A short-stroke air cylinder has to move the gate's carriage in our vacuum valve over 230 mm. The part that turns one motion into the other is a lever inside the vacuum.

From its fixed pivot, the driving pin is 39 mm away and the pin of the gate's links 176 mm. With the valve open, the long arm lies level and the driving pin stands 39 degrees above it. From there the lever swings 78 degrees down. All three pins are 8 mm and turn in bushes, 10 mm outside and 9.3 mm long. The fork and links that hold the pins leave a gap of 9.56 mm.

The cover's underside is 15.2 mm above the pivot. It has a 31.7 mm round opening, centred 35 mm from the pivot, for the driving pin and its links.

The cylinder pushes with up to 3.1 kN, even if the gate jams halfway. The lever runs dry at 1e-10 mbar, bears a 250 °C bake and does 40,000 cycles. 400 a year.

All three pins are parallel and sit in equal gaps, so the lever is a flat piece, laser-cut from 7.94 mm 316L plate with reamed eyes. The 9.3 mm bushes project 0.7 mm on each side and keep it from rubbing on fork and links.

If the gate jams halfway, the long arm's end sees 3,100 × 39/176 = 690 N. Bending is worst just beyond the short arm, where the lever is 23.6 mm high: 690 × 137 / (7.94 × 23.6²/6) = about 130 MPa. From there it tapers to 18 mm at the far eye, as the bending falls off.

The highest point, 24 mm, lies in line with the driving pin. Open, the long arm passes about 3.2 mm under the cover beside the opening, so it could hardly be higher. The short arm branches off there at a right angle, 18 mm wide, and rises into the cover's opening. The two corners at its root have a 4 mm radius. Left sharp, they would start cracks, close to where bending is worst. Each eye keeps 4 mm of metal round its bush.

The model, in OpenSCAD:

```openscad
// Lever, with its fixed pivot at the origin. It is drawn half a turn from its open place, so the short arm points down here.

$fn = 96;

BAR_T = 7.94;
LEVER_L = 176;
CRANK_L = 39;
CRANK_ANGLE = 39;
LEVER_EYE_R = 9;
LEVER_BELLY_R = 12;
ROOT_R = 4;  // in the two corners at the short arm's root
BUSH_D = 10;
eps = 0.01;

function polar(centre, radius, angle) = centre + radius * [cos(angle), sin(angle)];

LEVER_EYES = [[0, 0], polar([0, 0], CRANK_L, -CRANK_ANGLE), [LEVER_L, 0]];

// A face round two circles.
module taper(a, ra, b, rb) {
    hull() {
        translate(a) circle(ra);
        translate(b) circle(rb);
    }
}

pivot = LEVER_EYES[0];
crank = LEVER_EYES[1];
tip = LEVER_EYES[2];
belly = [crank[0], 0];

module outline() {
    taper(pivot, LEVER_EYE_R, belly, LEVER_BELLY_R);
    taper(belly, LEVER_BELLY_R, tip, LEVER_EYE_R);
    taper(belly, LEVER_EYE_R, crank, LEVER_EYE_R);
}

module lever() {
    difference() {
        // Growing and shrinking the outline rounds only its inward corners.
        linear_extrude(BAR_T) offset(r = -ROOT_R) offset(delta = ROOT_R) outline();
        for (eye = LEVER_EYES)
            translate([eye[0], eye[1], -eps])
                cylinder(d = BUSH_D, h = BAR_T + 2 * eps);
    }
}

lever();
```
